- Closes the bearing bore of a gearbox's cross shaft, keeps the oil in and holds the bearing's outer ring endways.
- Datum: the machined face of the aluminium casting, outward positive, on the shaft's axis.
- Bore: 47 mm. A shim ring, 37 × 47 mm, lies on the bearing with its outer face at -5 mm. Inside 37 mm the bearing's inner ring turns.
- A side plate swings past at +8 mm.
- A stud's collar, 24 mm in diameter, stands on the same face, 31.4 mm toward the motor and 27.5 mm above the axis.
- Toward the spindle, below, there is room to a radius of 32 mm.
- Thrust: up to 4 kN in a stall.
- Gear oil inside, rain outside. 200 a year.

The cover must press on the shim, seal, and stay under 8 mm in height. I turn it from C45 with a spigot and a thin flange.

The spigot is 46.95 mm across and 5 mm long, so it reaches the shim when the flange is down. A 39 mm recess, 2 mm deep, keeps it off the turning inner ring. An O-ring of 2 mm cord lies in a groove 1.6 mm deep, halfway along the spigot.

The flange is 63 mm across and 3 mm thick. With M4 cap heads, 4 mm high, it ends 1 mm below the passing plate. Three screws share the 4 kN: 1.33 kN on 8.8 mm² is about 150 MPa each, which steel screws bear easily.

The stud's collar would cut about 2 mm into the rim, so a round notch of 24.6 mm clears it. The screws are turned so that the notch falls between two of them.

CAD program (CadQuery, mm):

```python
"""Cross cover. z runs outward along the shaft from the gearbox's middle, so the casting's face lies at 91; x points to the motor and y down."""

import math
import cadquery as cq

RUN = 0.05
EDGE = 0.5
ORING_DEPTH = 1.6
ORING_WIDTH = 2.7
CLEAR = {4: 4.5, 5: 5.5, 6: 6.6, 8: 8.4, 10: 11}
SHIM = (37, 47, 1)  # DIN 988: under a cover's spigot, picked in steps of 0.1 to set a pair of taper roller bearings
TAPER = {"30202": (15, 35, 11.75, 11, 10), "30203": (17, 40, 13.25, 12, 11), "30204": (20, 47, 15.25, 14, 12),
         "32005": (25, 47, 15, 15, 11.5), "32006": (30, 55, 17, 17, 13)}  # bore, outside, width in all, of cone, of cup
CLAMP_R = 165
CLAMP_ANGLE = 31
SPINDLE_U = 110
MOTOR_V = 57.5
FACE_Y = 91
STUD_BOSS_R = 12
STUD = (CLAMP_R * math.cos(math.radians(CLAMP_ANGLE)), CLAMP_R * math.sin(math.radians(CLAMP_ANGLE)))
CUP_Y = 85  # backs of the spindle's and cross shaft's outer cups
CROSS_COVER_D, CROSS_COVER_OUT, CROSS_SCREW_R, CROSS_SCREW_START = 63, 94, 27.5, 40

CROSS = (SPINDLE_U, MOTOR_V)
SPIGOT_Y = CUP_Y + SHIM[2]
COVER_RING_Y, COVER_RECESS = (SPIGOT_Y + FACE_Y) / 2, (39, 2)
COVER_NOTCH, COVER_NOTCH_D = (STUD[0] - CROSS[0], CROSS[1] - STUD[1]), 2 * STUD_BOSS_R + 0.6  # room for the clamp stud's collar

bore = TAPER["32005"][1]
thickness = CROSS_COVER_OUT - FACE_Y

flange = (
    cq.Workplane("XY", origin=(0, 0, FACE_Y))
    .circle(CROSS_COVER_D / 2)
    .extrude(thickness)
    .edges("%CIRCLE")
    .chamfer(EDGE)
)
spigot = cq.Workplane("XY", origin=(0, 0, SPIGOT_Y)).circle((bore - RUN) / 2).extrude(FACE_Y - SPIGOT_Y)
recess = cq.Workplane("XY", origin=(0, 0, SPIGOT_Y)).circle(COVER_RECESS[0] / 2).extrude(COVER_RECESS[1])
oring_groove = (
    cq.Workplane("XY", origin=(0, 0, COVER_RING_Y - ORING_WIDTH / 2))
    .circle(bore / 2 + ORING_DEPTH)
    .circle(bore / 2 - ORING_DEPTH)
    .extrude(ORING_WIDTH)
)
screw_holes = (
    cq.Workplane("XY", origin=(0, 0, FACE_Y))
    .polarArray(CROSS_SCREW_R, CROSS_SCREW_START, 360, 3)
    .circle(CLEAR[4] / 2)
    .extrude(thickness)
)
notch = (
    cq.Workplane("XY", origin=(0, 0, FACE_Y))
    .center(*COVER_NOTCH)
    .circle(COVER_NOTCH_D / 2)
    .extrude(thickness)
)

result = (
    flange.union(spigot)
    .cut(recess)
    .faces("<Z")
    .edges()
    .chamfer(EDGE)
    .cut(oring_groove)
    .cut(screw_holes)
    .cut(notch)
)
```
